Please design the upper swinging link of a jumping robot's hind leg; 10 a year.

Datum: hip pin; x toward the knee pin, 38 mm away; y up at the crouch.
- Pins: 2 mm. Their locking wires sit 11.2 mm apart at the hip and 6.6 mm at the knee, just outside this link.
- Between them at the hip is the thigh's head, 7 mm thick; at the knee a 3.6 mm link with a 2.6 mm eye radius.
- The link swings down 102° from the crouch. A rubber block, 5 mm thick, from x 6.6 to 11, is glued on a seat at y 1 and reaches down to y -4.4, where it meets the thigh.
- The other way, it must stop 2° past the crouch on the thigh's chin. In that position this is a flat from (2.2, -2.3) to (7.6, 2.9), where it runs into a round lobe: radius 4.2, centre at (4.7, 5.9).

The spring presses about 7 N along the link. A stalled winch pushes it onto the chin with 0.65 N·m, or 1.35 if this leg takes the whole pull. Fired in the air, the leg brings 0.2 J to this rubber and one other.

Both neighbours sit between the pins' wires, so the link is a fork at each end: 11 mm wide at the hip with a 7.4 mm slot, and 6.4 mm at the knee with a 4 mm slot. Between the forks it narrows to 3.6 mm to save mass, with sloped and rounded steps.

The rubber's seat is a bridge that ties the hip fork's cheeks together. Its upper side is cut to the flat of the thigh's chin and is the crouch stop, so one feature serves both ends of the swing. It is also the weak spot. With a lever of 6.6 mm, 1.35 N·m is about 205 N, and the bridge is only 1.0 to 1.7 mm thick there. It may break, so that has to be tested.

The bores are 2.2 mm for free turning. The link is a resin print, because forks like these would need a costly mould for ten pieces. Standing on edge, on the bridge's side, the slots are open from above and take no supports.

The part in FreeCAD (millimetres):

```python
"""Crank."""

import math
import FreeCAD as App
import Part
from FreeCAD import Vector


def polar(radius, angle, origin=Vector(0, 0, 0)):
    return origin + Vector(radius * math.cos(math.radians(angle)), radius * math.sin(math.radians(angle)), 0)


def turned(point, angle, origin=Vector(0, 0, 0)):
    return polar(point[1], angle + 90, polar(point[0], angle, origin))


CURVED_L, STRAIGHT_L = 40, 38  # pivot to pivot: thigh and coupler, crank and shank
THIGH_ANGLE, CROUCH_ANGLE = 37, -2.5  # above level: rear knee to hip, and the straight links
OVERTRAVEL = 2
LINK_W, CRANK_W, EYE_R, HIP_EYE_R, BLEND_R, EDGE_R, LEAD_IN = 4.5, 5.4, 2.6, 3.2, 10, 0.3, 0.3
CURVED_T = 3.6
HIP_T = 7
FORK_T, HIP_FORK_T, FORK_PLAY, SLOT_DEPTH, SLOT_R = 6.4, 11, 0.4, 6.8, 1.2
KNEE_SLOT, KNEE_ROOT = 3.8, 5.8  # from the pin to the slot's floor, and to the fork's root
WAIST_T, FORK_ROOT, FLARE_ANGLE, FLARE_R = 3.6, 1, 28, 3  # between their forks the straight links are waisted
POCKET_R = 0.7
HIP_BUMPER = ((6.6, 11), (1, -4.4), 5)  # x from the pin, y of seat and tip, thickness
BOW_RISE = 13
BOW_ANGLE = 15
BOW_RUN = 26
HIP_BOLT_AT, HIP_BOLT_PITCH, HIP_BOLT_ANGLE = Vector(4.7, 7.9, 0), 4.2, 125  # lower bolt from the hip, and the upper one from the lower
HIP_TAB_R, HIP_LOBE_AT, HIP_LOBE_R = 2.7, Vector(4.7, 5.9, 0), 4.2  # the thigh's head: round its upper bolt, and the lobe ahead of the hip
GUSSET_AT, GUSSET_ANGLE, GUSSET_R = 18, 28, 11  # on the thigh's back, from the bow's corner
PIN_HOLE_D = 2.2
CURVED_END = polar(CURVED_L, THIGH_ANGLE)
HIP_BOLTS = [HIP_BOLT_AT, polar(HIP_BOLT_PITCH, HIP_BOLT_ANGLE, HIP_BOLT_AT)]
BOW_NECK = polar(BOW_RUN, BOW_ANGLE, Vector(0, BOW_RISE, 0))
NECK_ANGLE = math.degrees(math.atan2(CURVED_END.y - BOW_NECK.y, CURVED_END.x - BOW_NECK.x))


def arc(start, end, centre):
    """The start, middle and end of the shorter arc about a centre."""
    middle = (start + end - centre * 2).normalize() * start.distanceToPoint(centre)
    return [start, centre + middle, end]


def rounded(before, corner, after, radius):
    """The arc that rounds a corner between its two neighbours."""
    back, ahead = (before - corner).normalize(), (after - corner).normalize()
    half = back.getAngle(ahead) / 2
    reach = radius / math.tan(half)
    centre = corner + (back + ahead).normalize() * (radius / math.sin(half))
    return arc(corner + back * reach, corner + ahead * reach, centre)


def outline(*steps):
    """A face round single points and arcs, with lines between them."""
    edges = []
    for step, following in zip(steps, steps[1:] + steps[:1]):
        if len(step) == 3:
            edges.append(Part.Arc(*step).toShape())
        if step[-1].distanceToPoint(following[0]) > 1e-6:
            edges.append(Part.LineSegment(step[-1], following[0]).toShape())
    return Part.Face(Part.Wire(edges))


def slab(face, half):
    """A face in XY, extruded by half its thickness each way."""
    return face.translated(Vector(0, 0, -half)).extrude(Vector(0, 0, 2 * half))


def mouths(part, diameter):
    """The round edges at the ends of every hole of that diameter."""
    return [e for e in part.Edges if isinstance(e.Curve, Part.Circle) and e.isClosed() and abs(2 * e.Curve.Radius - diameter) < 0.001]


def side_edges(part):
    """The outlines of a link's two sides: all edges but those straight across it."""
    return [e for e in part.Edges if e.BoundBox.XLength > 0.01]


def upper_side(*stations):
    """The upper side of a strip along x, from its width at each station, with the steps blended."""
    points = [Vector(x, width / 2, 0) for x, width in stations]
    bends = [rounded(*three, FLARE_R) for three in zip(points, points[1:], points[2:])]
    return [[points[0]], *bends, [points[-1]]]


def lower_side(upper):
    """The upper side mirrored, and run the other way."""
    return [[Vector(p.x, -p.y, 0) for p in reversed(step)] for step in reversed(upper)]


def blend_eye(eye, radius, width, way):
    """The arc from an eye into the upper side of its link."""
    rise = width / 2 + BLEND_R
    centre = Vector(eye.x + way * math.sqrt((radius + BLEND_R) ** 2 - rise ** 2), rise, 0)
    on_eye = eye + (centre - eye) * (radius / (radius + BLEND_R))
    return arc(on_eye, Vector(centre.x, width / 2, 0), centre)


def tangent_line(start, start_r, end, end_r):
    """The ends of the line that runs from one circle to another, with both on its left."""
    away = math.degrees(math.atan2(end.y - start.y, end.x - start.x) - math.acos((start_r - end_r) / start.distanceToPoint(end)))
    return polar(start_r, away, start), polar(end_r, away, end)


def hip_head():
    """The thigh's gusset and head, with the origin on the hip. The crank's fork meets the lobe's chin just past the crouch."""
    upper, start = HIP_BOLTS[1], turned((GUSSET_AT, LINK_W / 2), BOW_ANGLE, Vector(-CURVED_END.x, BOW_RISE - CURVED_END.y, 0))
    nape = polar(HIP_TAB_R, 180, upper)
    throat = Vector(nape.x, start.y + (nape.x - start.x) * math.tan(math.radians(GUSSET_ANGLE)), 0)
    eye, chin = tangent_line(Vector(0, 0, 0), HIP_EYE_R, HIP_LOBE_AT, HIP_LOBE_R)
    brow, crown = tangent_line(HIP_LOBE_AT, HIP_LOBE_R, upper, HIP_TAB_R)
    return outline(
        [start],
        [polar(-LINK_W, NECK_ANGLE)],
        [eye],
        arc(chin, brow, HIP_LOBE_AT),
        arc(crown, nape, upper),
        rounded(nape, throat, start, GUSSET_R),
    )


def fork_slot(tongue, bumper=None):
    """Origin on the pin, x along the link. A bumper's seat ties the cheeks together."""
    width, near = tongue + FORK_PLAY, KNEE_SLOT
    if bumper:
        (near, far), (seat, _), _ = bumper
    slot = Part.makeBox(near + SLOT_DEPTH, 4 * LINK_W, width, Vector(-SLOT_DEPTH, -2 * LINK_W, -width / 2))
    slot = slot.makeFillet(SLOT_R, [e for e in slot.Edges if e.BoundBox.YLength > LINK_W])
    if bumper:
        pocket = Part.makeBox(far + POCKET_R, LINK_W + seat, width, Vector(0, -LINK_W, -width / 2))
        pocket = pocket.makeFillet(POCKET_R, pocket.Edges)
        slot = pocket.fuse(slot).removeSplitter()
    return slot


def flare(x, fork, way):
    """From a fork's root at x down to the waist: two stations of the link's thickness."""
    return [(x, fork), (x + way * (fork - WAIST_T) / 2 / math.tan(math.radians(FLARE_ANGLE)), WAIST_T)][::way]


hip, knee = Vector(0, 0, 0), Vector(STRAIGHT_L, 0, 0)
seat = HIP_BUMPER[0][1] + POCKET_R + FORK_ROOT
plan = [(-LINK_W, HIP_FORK_T), *flare(seat, HIP_FORK_T, 1), *flare(STRAIGHT_L - KNEE_ROOT, FORK_T, -1), (2 * STRAIGHT_L, FORK_T)]

# side view, with the eyes blended into the link
upper = upper_side((0, CRANK_W), (seat, CRANK_W), (2 * seat, LINK_W), (STRAIGHT_L, LINK_W))
upper[0] = blend_eye(hip, HIP_EYE_R, CRANK_W, 1)
upper[-1] = blend_eye(knee, EYE_R, LINK_W, -1)[::-1]
lower = lower_side(upper)
knee_eye = [upper[-1][-1], Vector(STRAIGHT_L + EYE_R, 0, 0), lower[0][0]]
hip_eye = [lower[-1][-1], Vector(-HIP_EYE_R, 0, 0), upper[0][0]]
link = slab(outline(*upper, knee_eye, *lower, hip_eye), HIP_FORK_T)

# plan view
upper = upper_side(*plan)
strip = slab(outline(*upper, *lower_side(upper)), STRAIGHT_L)
link = link.common(strip.rotated(Vector(0, 0, 0), Vector(1, 0, 0), 90)).removeSplitter()
link = link.makeFillet(EDGE_R, side_edges(link))

for pin in (hip, knee):
    link = link.cut(Part.makeCylinder(PIN_HOLE_D / 2, 2 * HIP_FORK_T, pin - Vector(0, 0, HIP_FORK_T)))
link = link.makeChamfer(LEAD_IN, mouths(link, PIN_HOLE_D))

link = link.cut(fork_slot(HIP_T, HIP_BUMPER)).removeSplitter()
link = link.cut(fork_slot(CURVED_T).rotated(Vector(0, 0, 0), Vector(0, 0, 1), 180).translated(knee)).removeSplitter()

# the face that stops on the thigh's chin
head = slab(hip_head(), (HIP_T + FORK_PLAY) / 2)
link = link.cut(head.rotated(Vector(0, 0, 0), Vector(0, 0, 1), -CROUCH_ANGLE - OVERTRAVEL)).removeSplitter()

result = link
Part.show(result)
```
